A service robot's upright mast stands on a steel floor plate only 4 mm thick. A part between the two must spread the mast's moment over the plate, and stay there when the mast is taken off. Sizes are from the mast's axis, y forward.
- The mast ends in a flat shoe, 50 wide, from y -45 to 25, with M8 threads right through at x ±10, y -33 and 9. Its bolts come from below.
- The floor plate can be drilled where needed.
- Moment at the foot: 78 N m forward, from a 50 N push at 1.2 m and the weight of a display.
- Room: y -48 to 70. Beside the shoe, sprung motors come down to 16 mm above the plate.
- Dry, indoors. 100 a year.

The moment has to leave the small shoe and reach the thin floor over a wider base. A flat plate does that: S235, 94 x 112 x 6 mm, laser-cut and powder-coated.

The shoe's rear bolts stand 58 mm from its front edge, so alone they would pull on the floor with 78/0.058 = 1,340 N. The plate's own four M8 bolts stand at x ±33, y -32 and 56. Its rear pair is 100 mm from the plate's front edge, which lowers the pull to 780 N, or 390 N a bolt.

Ahead of the shoe the plate bends over 43 mm: 780 N x 43 mm on 94 x 6²/6 mm³ gives 59 MPa, well under the yield of 235 MPa.

Four more 9 mm holes let the mast's bolts pass from below, so the mast comes off while the plate stays. With 8 mm bolt heads it stands 14 mm high, under the motors.

CAD program (FreeCAD, mm):

```python
"""Mast foot. Stays on the floor plate, and spreads the mast's moment. The mast's axis is at x = 0, y = 22 here; the foot's underside is at z = 0."""

import FreeCAD as App
import Part
from FreeCAD import Vector

FOOT_T = 6
FOOT_BOLTS = [(x, y) for x in (-33, 33) for y in (-10, 78)]
MAST_BOLTS = [(x, y) for x in (-10, 10) for y in (-11, 31)]


def rounded(x, y, w, h, r):
    plate = Part.makeBox(w, h, FOOT_T, Vector(x - w / 2, y - h / 2, 0))
    corners = [e for e in plate.Edges if e.BoundBox.ZLength > FOOT_T / 2]
    return plate.makeFillet(r, corners)


def discs(d, points):
    return [Part.makeCylinder(d / 2, FOOT_T, Vector(x, y, 0)) for x, y in points]


foot = rounded(0, 34, 94, 112, 6)
foot = foot.cut(discs(9, FOOT_BOLTS + MAST_BOLTS))

result = foot
Part.show(result)
```
